- Body of a removable drive tray. It slides in a steel cage opening of 33.1 x 10.8 mm and carries every other piece. 20,000 a year.
- Datum: x from the middle, y forward from the circuit board's shoulder, z up from the open underside.
- Board: M2 countersunk screws through the roof at x ±13.2, y 8.2; heads 3.7 mm wide.
- Drive retainer at y 40, 52, 70 or 90: 2.4 mm peg at x -13.1; side barbs 4.6 mm long, z 3.9 to 7.2.
- Cover latch: side barbs at y 8.1 to 9.5, z 2.4 to 5.4; fingers reach its lugs from the sides at y -2.5 to 2.5, z 1.4 to 4.2.
- Light rod: lugs 4.3 mm long at y 46.4 and 81.4, in the right upper corner; the rod, 1.4 mm thick, leaves through the front at x 14.6, z 7.4.
- Front moulding at y 102.45, pulled off with 40 N: 2 mm screws at x -8.8 and 9.2, z 5.8; 1.5 mm cross pin at y 100, z 1.85. Outside x ±14.1 the moulding reaches back to y 100.9, and between the walls further, to hold the pin; but it leaves the left wall free below z 4.
- Earthing springs 4.5 mm wide sink into the roof's front at x -8, 0 and 8; another, 3 mm wide, passes inside at x 0, below z 6.7.

The shell must be thin, stiff and conductive, so it is 304 stainless, 0.5 mm thick, folded into a channel 32.8 x 10.5 mm. A progressive die makes every opening and bend.

Four 2.6 mm holes and four pairs of 5 x 3.4 mm windows give the retainer its stations. A fifth pair, 6 x 3 mm, takes the latch barbs. The walls are cut away below z 5.5 over the last 3 mm, so that fingers reach the lugs. Two notches 4.5 mm long run right through one bend for the light rod.

A front flange 28 mm wide takes the two screws. Three slots 5.4 mm wide let the springs sink flush, and a 4 mm gap in the flange passes the inner one.

The left wall runs on to y 102.2 and holds the cross pin in a 1.7 mm eye. The pin therefore backs up the screws against the 40 N pull, once the joint gives 0.1 mm.

The model, in FreeCAD:

```python
"""Shell."""

import math

import FreeCAD as App
import Part
from FreeCAD import Vector

W, H, T, BEND_R = 32.8, 10.5, 0.5, 0.7
WALL_L, SHELL_L = 100.8, 102.4
FLANGE_W, FLANGE_Z, WAIST_W, WAIST_Z = 28, 3.9, 26.6, 8.6  # front flange that carries the front moulding; its waist clears the light rod
DRIVE_LENGTHS, SOCKET_Y = (30, 42, 60, 80), 10
STATIONS = [SOCKET_Y + length for length in DRIVE_LENGTHS]
PEG_X, PEG_HOLE = -13.1, 2.6
WINDOW_L, WINDOW_H, WINDOW_Z = 5, 3.4, 3.8
BLOCK_WINDOW_L, BLOCK_WINDOW_H, BLOCK_WINDOW_Y, BLOCK_WINDOW_Z = 6, 3, 9.6, 2.4
STEP_Y, STEP_Z = 3, 5.5
WALL_REAR = [(0, STEP_Z), (STEP_Y, STEP_Z, 0.3), (STEP_Y, 0, 1.5)]
NEAR_WALL = WALL_REAR + [(97.8, 0, 2), (99.6, 1.3, 1), (WALL_L - 0.3, 1.3), (WALL_L - 0.3, STEP_Z), (WALL_L, STEP_Z)]
TIE_Y, TIE_Z = 102.2, 3.7  # eye on the left wall, through which the cross pin ties the front moulding against the 40 N pull
FAR_WALL = WALL_REAR + [(TIE_Y, 0, 1.2), (TIE_Y, TIE_Z, 1), (WALL_L, TIE_Z, 0.3)]
NOTCH_YS, NOTCH_L, NOTCH_X, NOTCH_Z = (46.4, 81.4), 4.5, 14.8, 8
FINGER_XS = (-8, 0, 8)
SLOT_W = 5.4
SLOT_Y = 98.4
SLOT_Z = 8
SCREW_AT = [(-13.2, 8.2), (13.2, 8.2)]
SINK_D = 3.6
SINK_HOLE = 3
CLEAR_D = 2.2
FRONT_SCREW_AT = [(-8.8, 5.8), (9.2, 5.8)]  # x, z
EARTH_GAP = 4
EARTH_Z = 6.7
PLAY = 0.1
PIN_D = 1.5
HINGE_Y, HINGE_Z = 100, 1.85  # the cross pin


def outline(corners):
    """A face from its corners: (y, z), or (y, z, radius) where rounded."""
    points = [Vector(0, c[0], c[1]) for c in corners]
    edges = []
    first = last = None
    for i, corner in enumerate(corners):
        start = end = points[i]
        arc = None
        if len(corner) == 3:
            radius = corner[2]
            back = (points[i - 1] - points[i]).normalize()
            ahead = (points[(i + 1) % len(points)] - points[i]).normalize()
            half = back.getAngle(ahead) / 2
            start = points[i] + back * (radius / math.tan(half))
            end = points[i] + ahead * (radius / math.tan(half))
            middle = points[i] + (back + ahead).normalize() * (radius / math.sin(half) - radius)
            arc = Part.Arc(start, middle, end).toShape()
        if last is None:
            first = start
        else:
            edges.append(Part.LineSegment(last, start).toShape())
        if arc:
            edges.append(arc)
        last = end
    edges.append(Part.LineSegment(last, first).toShape())
    return Part.Face(Part.Wire(edges))


def bent(width, height, radius):
    """A block along Y with its two top edges rounded."""
    block = Part.makeBox(width, SHELL_L, height, Vector(-width / 2, 0, 0))
    edges = [e for e in block.Edges if e.BoundBox.YLength > 1 and e.BoundBox.ZMin > height / 2]
    return block.makeFillet(radius, edges)


# folded channel
shell = bent(W, H, BEND_R + T).cut(bent(W - 2 * T, H - T, BEND_R))

for side, edge in ((1, NEAR_WALL), (-1, FAR_WALL)):
    waste = outline(edge + [(WALL_L, H + 1), (SHELL_L + 1, H + 1), (SHELL_L + 1, -1), (-1, -1), (-1, edge[0][1])])
    shell = shell.cut(waste.extrude(Vector(side * W, 0, 0)))

# front flange
flange = outline([(WALL_L, H), (SHELL_L, H, BEND_R + T), (SHELL_L, FLANGE_Z), (SHELL_L - T, FLANGE_Z), (SHELL_L - T, H - T, BEND_R), (WALL_L, H - T)])
flange.translate(Vector(-FLANGE_W / 2, 0, 0))
shell = shell.fuse(flange.extrude(Vector(FLANGE_W, 0, 0))).removeSplitter()
for side in (-1, 1):
    x = side * FLANGE_W / 2 - (FLANGE_W - WAIST_W) / 2
    shell = shell.cut(Part.makeBox(FLANGE_W - WAIST_W, T, WAIST_Z - FLANGE_Z, Vector(x, SHELL_L - T, FLANGE_Z)))
shell = shell.cut(Part.makeBox(EARTH_GAP, T, EARTH_Z - FLANGE_Z, Vector(-EARTH_GAP / 2, SHELL_L - T, FLANGE_Z)))
for x, z in FRONT_SCREW_AT:
    shell = shell.cut(Part.makeCylinder(CLEAR_D / 2, T, Vector(x, SHELL_L, z), Vector(0, -1, 0)))

# windows
windows = [(y, WINDOW_Z, WINDOW_L, WINDOW_H) for y in STATIONS]
windows.append((BLOCK_WINDOW_Y, BLOCK_WINDOW_Z, BLOCK_WINDOW_L, BLOCK_WINDOW_H))
for y, z, length, height in windows:
    window = Part.makeBox(2 * W, length, height, Vector(-W, y - length / 2, z))
    window = window.makeFillet(T / 2, [e for e in window.Edges if e.BoundBox.XLength > 1])
    shell = shell.cut(window)

# slots into which the earthing springs sink
for x in FINGER_XS:
    slot = Part.makeBox(SLOT_W, H, H, Vector(x - SLOT_W / 2, SLOT_Y, SLOT_Z))
    slot = slot.makeFillet(T, [e for e in slot.Edges if e.BoundBox.ZLength > 1])
    shell = shell.cut(slot)

# notches for the light rod's lugs
for y in NOTCH_YS:
    shell = shell.cut(Part.makeBox(H, NOTCH_L, H, Vector(NOTCH_X, y - NOTCH_L / 2, NOTCH_Z)))

down = Vector(0, 0, -1)
for y in STATIONS:
    shell = shell.cut(Part.makeCylinder(PEG_HOLE / 2, T, Vector(PEG_X, y, H), down))
for x, y in SCREW_AT:
    shell = shell.cut(Part.makeCylinder(SINK_HOLE / 2, T, Vector(x, y, H), down))
    shell = shell.cut(Part.makeCone(SINK_D / 2, 0, SINK_D / 2, Vector(x, y, H), down))

shell = shell.cut(Part.makeCylinder(PIN_D / 2 + PLAY, W, Vector(-W, HINGE_Y, HINGE_Z), Vector(1, 0, 0)))

result = shell.removeSplitter()
Part.show(result)
```
